- Front half of a steam steriliser's cabinet, 500 × 520 mm; 600 a year.
- x is right of centre, y forward of mid-depth, z above the floor.
- Base, underside z 91: M4 threads at x ±238, y 25 and 150; x 0, ±80 and ±160, y 248.
- Deck, underside z 854: lip outside the walls to z 840; keepers inside the side walls to z 842, y 0 to 150.
- Rear half, y 0: studs (neck 3.5, head 7) at x ±240, z 420, 610, 800; M4 bolts at z 240.
- Control panel, x 152: openings 78 × 294 at z 544, and for a 62 mm gauge at z 765.
- M4 screws at x 130 and 174, z 719; M5 earth stud at x 199, z 620.
- Push handle, 150 N: M6 screws at x −222 and 62, z 806, on a 3 mm angle.
- Right wall: 24 mm knob hub at y 75, z 135; finger-safe vents.
- Light; wiped with ethanol.

One sheet bent to a U makes the front and half of each side, so no joint shows at the front corners. Bare 304 stands ethanol. At 1 mm, some 0.8 m² weighs about 6 kg; 1.5 mm would add 3 kg. The handle's push goes into the angle behind it, so the sheet needn't be thicker for that.

The foot turns in 18 mm under the base, where nine screws enter from below. The side edges also turn in 18 mm. These flanges stiffen the walls and carry three keyholes each. An 8 mm eye passes the stud's head, and a 4.2 mm slot holds its neck. The eyes sit 15 mm above the studs' final place, so the panel is hooked on 15 mm low and then lifted. That also brings its top up behind the deck's lip. The foot screws and one bolt a side then hold it there.

On the right, 64 holes of 5.5 mm let air out and keep fingers out. The flanges are bent first, the two large corners last.

The model, in CadQuery:

```python
"""Front panel. Here y runs backward from mid-depth, so the front is at y = -260."""

import math

import cadquery as cq

CAB_W, CAB_D, CAB_Z, DECK_Z = 500, 520, 90, 855
SHEET = 1
DECK_LIP = 15
FOOT_LIP, SEAM_LIP, SEAM_Z = 18, 18, 220  # the panels' inward flanges
SEAM_X, SEAM_BOLT_Z, SEAM_STUD_ZS = 240, 240, (420, 610, 800)  # the front half hooks on studs of the rear half, and is bolted to it
KEYHOLE = (4.2, 8)
PANEL_TOP = DECK_Z - SHEET - 0.2  # the deck's bends rest on it
VENT_Y, VENT_Z, VENT_D, VENT_ROWS, VENT_STEP = 128, 730, 5.5, 8, (16, 9)
KEEPER_H = 12
CLINCH = {3: (4.2, 6.3, 1.5), 4: (5.4, 7.9, 2), 6: (8.7, 11, 4)}  # self-clinching nuts: hole, body, height
PANEL_SCREWS = [*[(x, y) for x in (-238, 238) for y in (25, 150)], *[(x, 248) for x in range(-160, 161, 80)]]  # of the rear half, mirrored in front
HANDLE_X = -80
HANDLE_Z = 806
HANDLE_SPAN = 238
END_SCREW = 23
DRAIN_Y = -75
DRAIN_Z = 135
WALL_X = CAB_W / 2 - SHEET
BOX_X = 152
OPENING, OPENING_Z, GAUGE_HOLE = (78, 294), 544, 65  # in the front panel
GAUGE_Z = 765
ROOF_SCREWS = [(BOX_X - 22, 719), (BOX_X + 22, 719)]
FRONT_STUD = (199, 620)


def folded(corner, out, up, length, height, t):
    """A right-angled flange with an inner radius of t. The sheet runs along out to the outside corner and rises along up."""
    plane = cq.Plane(origin=corner, xDir=out, normal=cq.Vector(out).cross(cq.Vector(up)))
    c = t * math.sqrt(0.5)
    return (
        cq.Workplane(plane)
        .moveTo(-2 * t, 0)
        .threePointArc((-2 * t + 2 * c, 2 * t - 2 * c), (0, 2 * t))
        .lineTo(0, height)
        .lineTo(-t, height)
        .lineTo(-t, 2 * t)
        .threePointArc((-2 * t + c, 2 * t - c), (-2 * t, t))
        .close()
        .extrude(length / 2, both=True)
    )


def cabinet_half(s):
    """The front (s = -1) or the rear (1) of the cabinet; heights are from the floor."""
    t, y, low, top = SHEET, s * CAB_D / 2, CAB_Z + 2 * SHEET, PANEL_TOP
    seam_top = top - KEEPER_H - 3
    half = (
        cq.Workplane("XY")
        .box(CAB_W - 4 * t, t, top - low, centered=(True, True, False))
        .translate((0, y - s * t / 2, low))
        .union(folded((0, y, CAB_Z), (0, 0, -1), (0, -s, 0), CAB_W - 4 * t, FOOT_LIP, t))
    )
    for side in (-1, 1):
        x = side * CAB_W / 2
        inward = (-side, 0, 0)
        half = (
            half
            .union(folded((x, y, (low + top) / 2), (side, 0, 0), (0, -s, 0), top - low, CAB_D / 2 - 2 * t, t))
            .union(folded((x, y / 2 - s * (FOOT_LIP / 2 - 0.5), CAB_Z), (0, 0, -1), inward, CAB_D / 2 - FOOT_LIP - 3, FOOT_LIP, t))
            .union(folded((x, 0, (SEAM_Z + seam_top) / 2), (0, -s, 0), inward, seam_top - SEAM_Z, SEAM_LIP, t))
        )
    for x in (t / 2 - CAB_W / 2, CAB_W / 2 - t / 2):
        # below the seam's flange the walls butt
        butt = cq.Workplane("XY").box(t, 3, SEAM_Z - low, centered=(True, True, False)).translate((x, s * 1.6, low))
        slit = cq.Workplane("XY").box(t, 5 * t, t).translate((x, 0, SEAM_Z - t / 2))
        half = half.union(butt).cut(slit)
    screws = (
        cq.Workplane("XY", origin=(0, 0, CAB_Z))
        .pushPoints([(x, s * y) for x, y in PANEL_SCREWS])
        .circle(5 / 2)
        .extrude(t)
    )
    vents = (
        cq.Workplane("YZ", origin=(WALL_X, 0, 0))
        .pushPoints([(s * VENT_Y + (i - j) * VENT_STEP[0], VENT_Z + (i + j + 1 - VENT_ROWS) * VENT_STEP[1])
                     for i in range(VENT_ROWS) for j in range(VENT_ROWS)])
        .circle(VENT_D / 2)
        .extrude(t)
    )
    return half.cut(screws).cut(vents)


SEAM_BOLTS = [(x, SEAM_BOLT_Z) for x in (-SEAM_X, SEAM_X)]
SEAM_STUDS = [(x, z) for x in (-SEAM_X, SEAM_X) for z in SEAM_STUD_ZS]
HANDLE_SCREWS = [HANDLE_X + s * (HANDLE_SPAN / 2 + END_SCREW) for s in (-1, 1)]
KNOB_HUB_D = 24

front = cq.Workplane("XZ", origin=(0, -CAB_D / 2, 0))
seam = cq.Workplane("XZ")

panel = (
    cabinet_half(-1)
    .cut(front.moveTo(BOX_X, OPENING_Z).rect(*OPENING).extrude(-SHEET).edges("|Y").fillet(3))
    .cut(front.moveTo(BOX_X, GAUGE_Z).circle(GAUGE_HOLE / 2).extrude(-SHEET))
    .cut(front.pushPoints([*ROOF_SCREWS, FRONT_STUD]).circle(2.5).extrude(-SHEET))
    .cut(front.pushPoints([(x, HANDLE_Z) for x in HANDLE_SCREWS]).circle(3.5).extrude(-SHEET))
)

# the studs enter the keyholes before the panel is lifted into the deck
panel = (
    panel
    .cut(
        seam.pushPoints([(x, z + DECK_LIP / 2) for x, z in SEAM_STUDS])
        .slot2D(DECK_LIP + 2 + KEYHOLE[0], KEYHOLE[0], 90)
        .extrude(SHEET)
    )
    .cut(seam.pushPoints([(x, z + DECK_LIP) for x, z in SEAM_STUDS]).circle(KEYHOLE[1] / 2).extrude(SHEET))
    .cut(seam.pushPoints(SEAM_BOLTS).circle(CLINCH[4][0] / 2).extrude(SHEET))
)

drain = cq.Workplane("YZ", origin=(WALL_X, DRAIN_Y, DRAIN_Z)).circle((KNOB_HUB_D + 6) / 2).extrude(SHEET)
panel = panel.cut(drain)

result = panel
```
